Either end of a drone camera's tilt axis shows a round drum, 22 mm across, bolted to the inside of a 2 mm sheet-metal yoke. This cover goes on the outside of the sheet, concentric with the drum: sheet and drum both have a 4 mm centre hole, and two M2 cap screws with locking patches, 9 mm apart with heads 3.8 mm across and 2 mm high, pass through cover and sheet into the drum. It should line up sheet and drum during assembly, hide the screw heads from the side and withstand their clamping; 4,000 a year, used outdoors in dry weather.

A small visible part at 4,000 a year, with a pin on one side and a pocket on the other, suits injection moulding in PC-ABS.

The cap matches the drum at 22 mm and is 3.5 mm high, with a rounded outer edge. Its floor is 1.5 mm thick under the screw heads. With heads 2 mm high that brings them just level with the rim, so nothing stands out. The pocket is 14 mm across. The heads reach 4.5 + 1.9 = 6.4 mm from the centre, which leaves 0.6 mm to the wall.

Each head bears on a ring 3.8 mm across outside and 2.4 mm inside, or 6.8 mm². Tightened as in metal, to 0.2 N m, an M2 screw pulls with about 0.2 / (0.2 × 0.002) = 500 N. That is 73 MPa, and PC-ABS yields at about 50. The screws may therefore have only 0.05 N m beyond the drag of their locking patches, which gives 125 N and 18 MPa.

On the back a 3.8 mm pin, 2.6 mm long, passes through the 2 mm sheet and 0.6 mm into the drum. It centres all three before the screws go in; their holes are 2.4 mm and leave play. The parting line lies on the flat back, and the rim and pocket have draft.

Left solid, the rim would be a ring up to 4 mm wide and 3.5 mm high beside a 1.5 mm floor, and the pin 3.8 mm thick; both would leave sink marks where they show. The back therefore has a ring groove 2 mm deep, 17.2 mm across inside and 19 mm outside, and the pin a 2 mm hole 2.6 mm deep, both with draft. That leaves walls of 1.4 to 1.6 mm round the groove, which the sheet hides, and 0.9 mm in the pin, 60% of the floor that it stands on.

CAD program (FreeCAD, mm):

```python
"""Drum cap."""

import math
import FreeCAD as App
import Part
from FreeCAD import Vector

SHELL = 1.5  # floor under the screw heads
DRAFT = 1
M2_CLEAR = 2.4
CHAMFER = 0.3
DRUM_D = 22
STATOR_SCREWS = 9
DRUM_BORE = 4
YOKE_THICK = 2
CAP_HIGH, CAP_RECESS = 3.5, 14
CAP_GROOVE, PILOT_HOLE = (17.2, 19, 2), 2  # coring against sink marks; the groove's inside, outside and depth

slope = math.tan(math.radians(DRAFT))
pilot_long = YOKE_THICK + 0.6

cap = Part.makeCone(DRUM_D / 2, DRUM_D / 2 - CAP_HIGH * slope, CAP_HIGH)
cap = cap.makeFillet(1.2, [e for e in cap.Edges if e.CenterOfMass.z > CAP_HIGH - 0.01])
cap = cap.cut(Part.makeCone(CAP_RECESS / 2, CAP_RECESS / 2 + 0.6, CAP_HIGH - SHELL, Vector(0, 0, SHELL)))

# the pilot centres yoke and drum
pilot = Part.makeCylinder(DRUM_BORE / 2 - 0.1, pilot_long, Vector(0, 0, -pilot_long))
cap = cap.fuse(pilot).removeSplitter()
cap = cap.makeChamfer(CHAMFER, [e for e in cap.Edges if e.CenterOfMass.z < -pilot_long + 0.01])

for x in (-STATOR_SCREWS / 2, STATOR_SCREWS / 2):
    cap = cap.cut(Part.makeCylinder(M2_CLEAR / 2, SHELL, Vector(x, 0, 0)))

# the rim is cored from the back
inside, outside, deep = CAP_GROOVE
groove = Part.makeCone(outside / 2, outside / 2 - deep * slope, deep)
groove = groove.cut(Part.makeCone(inside / 2, inside / 2 + deep * slope, deep))
cap = cap.cut(groove)

# and so is the pilot, from its end
cap = cap.cut(Part.makeCone(PILOT_HOLE / 2, PILOT_HOLE / 2 - pilot_long * slope, pilot_long, Vector(0, 0, -pilot_long)))

result = cap
Part.show(result)
```
